One of these nuts sits at each end of a rotary stage's worm shaft and clamps the inner rings of the worm's bearings, so 800 are needed a year. Both ends offer the same interface, taken from the clamping face outward: an M6 x 0.5 thread that ends at 5.5 mm, and a turning ring or sleeve 8.2 mm across to press on. Close round that ring, flush with its face, lies a part that stands still. At the motor end a coupling starts at 6.6 mm, and the nut turns in a trough of 17 mm diameter. It runs at 600 rpm in both directions, may see 300 N of thrust, and must keep its setting.

Only the turning ring may be touched, so the nut has a nose 8.2 mm across that lifts its body 0.5 mm clear of the standing part.

The body is 15 mm across, which leaves 1 mm in the trough. The whole nut is 5.5 mm long: it uses all the thread and stops 1.1 mm short of the coupling.

Reversing would work a plain nut loose. A radial M3 hole, 3 mm from the clamping face, takes a brass-tipped screw that grips the shaft's thread without marking it. A 4 mm screw ends 0.5 mm inside the rim, so nothing sticks out while it turns.

Two holes in the outer face, 2 mm wide and 2.5 mm deep, take a pin spanner. Free-cutting steel suits a small part full of threads and holes. Nose and thread are cut in one chucking so that the nut seats squarely, and it is then blackened.

The part in build123d (millimetres):

```python
"""Worm nut."""

from math import cos, radians, sin
from build123d import *

EDGE = 0.3  # broken edge
WORM_BEARING_BORE = 6
WORM_INNER_D = 8.2
WORM_NUT_D = 15
WORM_NUT_L = 5.5
WORM_NUT_NOSE = 0.5
WORM_NUT_LOCK = (WORM_NUT_L + WORM_NUT_NOSE) / 2
WORM_NUT_PIN_D, WORM_NUT_PIN_DEPTH = 2, 2.5  # for a pin spanner


def polar(radius, *angles):
    return [(radius * cos(radians(a)), radius * sin(radians(a))) for a in angles]


def chamfered(*corners):
    """A turned contour from its corners (diameter, z) or (diameter, z, chamfer), as (radius, z) points."""
    points = [Vector(c[0] / 2, c[1]) for c in corners]
    contour = []
    for k, (point, corner) in enumerate(zip(points, corners)):
        beside = (points[k - 1], points[(k + 1) % len(points)])
        contour += [point + (p - point).normalized() * corner[2] for p in beside] if len(corner) > 2 else [point]
    return [(p.X, p.Y) for p in contour]


WORM_NUT_PINS = polar((WORM_NUT_D + WORM_BEARING_BORE) / 4, 90, 270)
WORM_NUT_SECTION = chamfered(
    (WORM_BEARING_BORE, 0), (WORM_INNER_D, 0), (WORM_INNER_D, WORM_NUT_NOSE), (WORM_NUT_D, WORM_NUT_NOSE, EDGE),
    (WORM_NUT_D, WORM_NUT_L, EDGE), (WORM_BEARING_BORE, WORM_NUT_L))
DOWN = (Align.CENTER, Align.CENTER, Align.MAX)


def on_top(points, z):
    return [Pos(x, y, z) for x, y in points]


def facing(way, *points):
    """Places whose z axis points that way."""
    return [Plane(p, z_dir=way).location for p in points]


def sink(diameter, depth):
    """A flat-bottomed hole down from each current location."""
    Cylinder(diameter / 2, depth, align=DOWN, mode=Mode.SUBTRACT)


def turned(section):
    """A section revolved about z."""
    with BuildPart() as blank:
        with BuildSketch(Plane.XZ):
            Polygon(*section, align=None)
        revolve(axis=Axis.Z)
    return blank.part


with BuildPart() as nut:
    add(turned(WORM_NUT_SECTION))
    with Locations(*facing((1, 0, 0), (WORM_NUT_D / 2, 0, WORM_NUT_LOCK))):
        sink(3, WORM_NUT_D / 2)
    with Locations(*on_top(WORM_NUT_PINS, WORM_NUT_L)):
        sink(WORM_NUT_PIN_D, WORM_NUT_PIN_DEPTH)

result = nut.part
```
